A diesel's cooling fan needs a pulley that also carries the fan. It turns at 1670 rpm with about 50 N·m (estimate, to be tested).

Take x forward from the front bearing's inner ring, which is 52.8 mm across and against which the pulley is clamped. The 40 mm shaft ends at x = 77. It has a 12 × 8 × 50 mm key centred at x = 46 and an M16 thread in its end, for a bolt with a 50 mm washer. Two B-section belts run at x = 48 and 67 on a pitch diameter of 180 mm.

A fixed guard stands at x = 91, with a 130 mm hole round the axis. The fan is beyond it: its steel disc is 6 mm thick, its back at x = 183, with a 64 mm centre hole and four holes for M10 bolts on an 88 mm circle. The bearing housing, 99 mm across, ends at x = 8.

All of it overhangs the bearings, so keep it light. Sixty a year.

The belts run behind the guard and the fan turns in front of it, so the pulley is a grooved rim with a long neck through the guard. The neck is 110 mm in diameter. That leaves 10 mm all round in the guard's hole, and 6 mm of metal outside the M10 threads.

Everything is round about one axis, so it is turned from bar. Its 1.8 litres of metal weigh about 4.8 kg in aluminium; iron would hang 13 kg in front of the bearings. The key presses on the hub with 50 / 0.02 = 2500 N over 38 × 3 mm, or 22 MPa, which 6061-T6 takes easily.

A 63.96 mm spigot centres the fan. The neck is bored to 54 mm from the front, so the 50 mm washer and its bolt reach the hub. The hub ends at x = 79, 2 mm beyond the shaft, so the washer clamps the hub and not the shaft. A 52 mm boss at the back bears only on the inner ring.

The grooves are turned at 34° and are 14 mm wide at the pitch diameter. A straight belt has 40°, but bent round 180 mm, a B-section belt needs 34°; in grooves of 40° its flanks would not lie flat, so it would grip less and wear faster.

The rim ends at x = 35.5, as 12.5 mm behind the middle of the rear belt is enough. From there back to x = 16 the hub is 70 mm in diameter, which leaves nearly 11 mm of metal round the keyway. A full rim back to x = 16 would add 1.3 kg.

The part in build123d (millimetres):

```python
"""Fan pulley.

Here x runs rearward from the engine's middle main bearing, along the fan's axis: the front bearing's
inner ring is at x = -676, and forward is -x. ENGINE_X and COOLER_X count from the skid's front end.
"""

from math import cos, radians, sin, tan
from build123d import *

ENGINE_X = 1305  # middle main bearing
COOLER_X = 232  # joint between the radiator's and the charge cooler's frames
X, Y, Z = Vector(1, 0, 0), Vector(0, 1, 0), Vector(0, 0, 1)
ADD = Mode.ADD
CUT = Mode.SUBTRACT


def polar(radius, angle):
    return radius * cos(radians(angle)), radius * sin(radians(angle))


def circle_of(diameter, count, start=0.0):
    return [polar(diameter / 2, start + k * 360 / count) for k in range(count)]


def row(pitch, count, middle=0.0):
    return [middle + (k - (count - 1) / 2) * pitch for k in range(count)]


def outline(points):
    """A closed polygon; a third number rounds that corner."""
    with BuildSketch() as sketch:
        with BuildLine():
            Polyline([p[:2] for p in points], close=True)
        make_face()
        for u, v, radius in (p for p in points if len(p) > 2 and p[2]):
            fillet(sketch.vertices().sort_by_distance((u, v, 0))[0], radius)
    return sketch.sketch


def rect(u0, u1, v0, v1, radius=0.0):
    return outline([(u0, v0, radius), (u1, v0, radius), (u1, v1, radius), (u0, v1, radius)])


def repeated(sketch, centres):
    return Sketch([Pos(*c) * face for c in centres for face in sketch.faces()])


def prism(axis, start, end, sketch, mode=ADD, draft=0):
    """Extrudes a sketch along an axis. The sketch is in y, z for "x"; in x, z for "y"; in x, y for "z"."""
    plane, way = {"x": (Plane.YZ.offset(start), X), "y": (Plane.XZ.offset(-start), Y), "z": (Plane.XY.offset(start), Z)}[axis]
    way = way * (1 if end > start else -1)
    if not draft:
        return extrude([plane * face for face in sketch.faces()], abs(end - start), dir=way, mode=mode)
    block = extrude(sketch.faces(), abs(end - start), taper=draft, mode=Mode.PRIVATE)
    return add(plane * (block if way.dot(plane.z_dir) > 0 else block.mirror(Plane.XY)), mode=mode)


def turned(profile, way=X, origin=(0, 0, 0), mode=ADD):
    """Revolves a sketch, or a list of (length along the axis, radius), about an axis."""
    sketch = outline(profile) if isinstance(profile, list) else profile
    plane = Plane(origin, x_dir=way, z_dir=Plane(origin, z_dir=way).x_dir)
    return revolve([plane * face for face in sketch.faces()], Axis(origin, way), mode=mode)


def seats(points, normal):
    """Places for screws and fittings: on a face, with z pointing out of it."""
    across = Y if abs(Vector(normal).normalized().X) > 0.9 else X
    return [Location(Plane(p, x_dir=across, z_dir=normal)) for p in points]


def within(frames, places):
    return [frame * place for frame in frames for place in places]


def rounds(places, diameter, start, end, mode=ADD):
    """A cylinder at each place, between two heights on its axis."""
    with Locations([place * Pos(0, 0, (start + end) / 2) for place in places]):
        Cylinder(diameter / 2, abs(end - start), mode=mode)


def holes(places, diameter, depth, start=0.0):
    rounds(places, diameter, -start, -depth, CUT)


FAN_X = 214
FAN_PILOT = 64
FAN_NECK = 110
FAN_DISC_T = 6
FAN_BOLTS = seats([(-FAN_DISC_T, y, z) for y, z in circle_of(88, 4, 45)], -X)
FAN_KEYWAY = (12, 23.3)


def keyway(start, end, width, top, angle=0.0):
    prism("x", start, end, Rot(0, 0, angle) * rect(-width / 2, width / 2, 0, top), CUT)


GROOVES = row(19, 3, -724)  # B section: two fan belts, then the one for water pump and charger
PULLEY_FRONT, PULLEY_BACK = -756, -690
FAN_SHEAVE = 180
FAN_RIM_BACK, FAN_HUB = GROOVES[1] + 12.5, 70  # the rim ends close behind the rear belt; the hub's diameter from there back
FAN_FACE = COOLER_X + FAN_X - ENGINE_X
FAN_BEARINGS = (-676, -580)  # front faces


def grooves(diameter, places, origin=(0, 0, 0)):
    """Of 34 degrees, for a B-section belt bent round a pitch diameter of up to 190."""
    r, flank = diameter / 2 + 4.2, tan(radians(17))
    half = 7 + 4.2 * flank  # at the rim; the groove is 14 wide at the pitch diameter
    turned(repeated(outline([(-half - flank, r + 1), (15 * flank - half, r - 15), (half - 15 * flank, r - 15), (half + flank, r + 1)]), [(x, 0) for x in places]), origin=origin, mode=CUT)


rim, pilot, tip = FAN_SHEAVE / 2 + 4.2, FAN_PILOT / 2 - 0.02, FAN_FACE - FAN_DISC_T
with BuildPart() as pulley:
    turned([(FAN_BEARINGS[0], 20), (FAN_BEARINGS[0], 26), (PULLEY_BACK - 2, 26), (PULLEY_BACK - 2, FAN_HUB / 2), (FAN_RIM_BACK, FAN_HUB / 2), (FAN_RIM_BACK, rim), (PULLEY_FRONT, rim),
            (PULLEY_FRONT, FAN_NECK / 2, 6), (FAN_FACE, FAN_NECK / 2), (FAN_FACE, pilot), (tip + 1, pilot), (tip, pilot - 1), (tip, 27), (-755, 27), (-755, 20)])
    grooves(FAN_SHEAVE, GROOVES[:2])
    keyway(-755, FAN_BEARINGS[0], *FAN_KEYWAY)
    holes(within([Pos(FAN_FACE, 0, 0)], FAN_BOLTS), 10, 32)

result = pulley.part
```
